- The robot's standard tool face, turning with J6.
- Datum: the reducer's output face, z=0. It offers a 68 mm rim to centre on and eight M4 threads, 12 deep, on a 59 circle. The reducer's fixed case, 75 mm across at its nose, begins 3 mm below that face, and the flange must turn clear of it.
- The tool side lies at z=12 and follows ISO 9409-1-63-4-M6: 80 h8 outside, 40 H7 recess, four M6 on a 63 circle at 45°, and a 6 mm pin on that circle.
- A plastic cable liner, 38 mm outside, is bonded in the middle and ends 6 mm below the tool face.
- A 4 mm gauge pin in the rim sets the axis to zero.
- Load: a 6 kg tool and 39 N m of peak torque.
- Tools are changed often, so the threads must last.
- 200 a year.

Nearly every size is given, so what remains is to fit two bolt patterns into 12 mm and make the threads last. C45 is chosen for those threads: M6 right through the 12 mm, two diameters of grip. The flange is turned, then drilled, tapped and reamed, and blackened.

A 2 mm skirt fits over the reducer's 68 mm rim and stays 1 mm clear of the fixed case. The outside is 79.96 mm, inside the h8 band. The recess is 40 mm wide and 6 deep, and below it a 38.1 mm bore takes the liner with room for adhesive.

The eight M4 heads sink 5 mm into the tool face and leave 7 mm under them. Turned 22.5° from the M6 threads and the pin, they keep 5 mm of steel between the holes. The torque asks 39 / 0.0295 = 1.3 kN of friction. Eight class 12.9 screws at about 6 kN each give some 7 kN.

The model, in FreeCAD:

```python
"""Tool flange."""

import math
import FreeCAD as App
import Part
from FreeCAD import Vector


def ring(circle, count, start=0):
    """Evenly spaced spots on a bolt circle."""
    return [polar(circle / 2, start + 360 * k / count) for k in range(count)]


def polar(radius, angle):
    return radius * math.cos(math.radians(angle)), radius * math.sin(math.radians(angle))


PITCH = {3: 0.5, 4: 0.7, 5: 0.8, 6: 1, 8: 1.25, 10: 1.5, 12: 1.75, 16: 2, 20: 2.5}
CLEAR = {3: 3.4, 4: 4.5, 5: 5.5, 6: 6.6, 8: 9, 10: 11, 12: 13.5, 16: 18}
PLAY = 0.04  # on the diameter of a pilot; it comes off the spigot
LEAD_IN = 0.5
ZERO_D, ZERO_DEPTH = 4, 7  # each arm axis is zeroed by gauge pins in two reamed holes, one in each link, which lie in line at zero
J6_OUT_D, J6_OUT_CIRCLE, J6_OUT_COUNT = 68, 59, 8
J6_LINER = 38
FLANGE_D, FLANGE_T, TOOL_PILOT, TOOL_PILOT_H, TOOL_SPOTS, TOOL_PIN = 80, 12, 40, 6, ring(63, 4, 45), (31.5, 0)  # ISO 9409-1-63-4-M6


def turned(profile):
    """The solid of a profile of (radius, z) about z."""
    points = [Vector(r, 0, z) for r, z in profile]
    face = Part.Face(Part.makePolygon(points + points[:1]))
    return face.revolve(Vector(0, 0, 0), Vector(0, 0, 1), 360)


def drilled(at, d, depth, spots):
    """Round holes from z = at downwards."""
    return [Part.makeCylinder(d / 2, depth, Vector(x, y, at - depth)) for x, y in spots]


def reamed(d, depth):
    """A reamed hole down from the origin, with the drill that goes first."""
    drill, deep = d - 0.2, depth + 0.5
    return turned([(0, 0), (d / 2, 0), (d / 2, -depth), (drill / 2, -depth),
                   (drill / 2, -deep), (0, -deep - 0.3 * drill)])


outer = (FLANGE_D - PLAY) / 2
recess = J6_OUT_D / 2
liner = (J6_LINER + 0.1) / 2
tool_pilot = TOOL_PILOT / 2
step = FLANGE_T - TOOL_PILOT_H

outside = [(outer - LEAD_IN, -2), (outer, -2 + LEAD_IN),
           (outer, FLANGE_T - LEAD_IN), (outer - LEAD_IN, FLANGE_T)]
inside = [(recess + LEAD_IN, -2), (recess, -2 + LEAD_IN), (recess, 0),
          (liner + LEAD_IN, 0), (liner, LEAD_IN), (liner, step - LEAD_IN), (liner + LEAD_IN, step),
          (tool_pilot, step), (tool_pilot, FLANGE_T - LEAD_IN), (tool_pilot + LEAD_IN, FLANGE_T)]

flange = turned(outside + inside[::-1])

output_bolts = ring(J6_OUT_CIRCLE, J6_OUT_COUNT, 180 / J6_OUT_COUNT)
flange = flange.cut(drilled(FLANGE_T, 7.5, 5, output_bolts))
flange = flange.cut(drilled(FLANGE_T - 5, CLEAR[4], 8, output_bolts))
flange = flange.cut(drilled(FLANGE_T, 6, FLANGE_T + 2.5 * PITCH[6], TOOL_SPOTS))

pin_hole = reamed(6, 7).translated(Vector(*TOOL_PIN, FLANGE_T))
flange = flange.cut(pin_hole)

zero_place = App.Placement(Vector(-FLANGE_D / 2, 0, FLANGE_T / 2), App.Rotation(Vector(0, 1, 0), -90))
zero_hole = reamed(ZERO_D, ZERO_DEPTH).transformed(zero_place.toMatrix())
flange = flange.cut(zero_hole)

result = flange
Part.show(result)
```
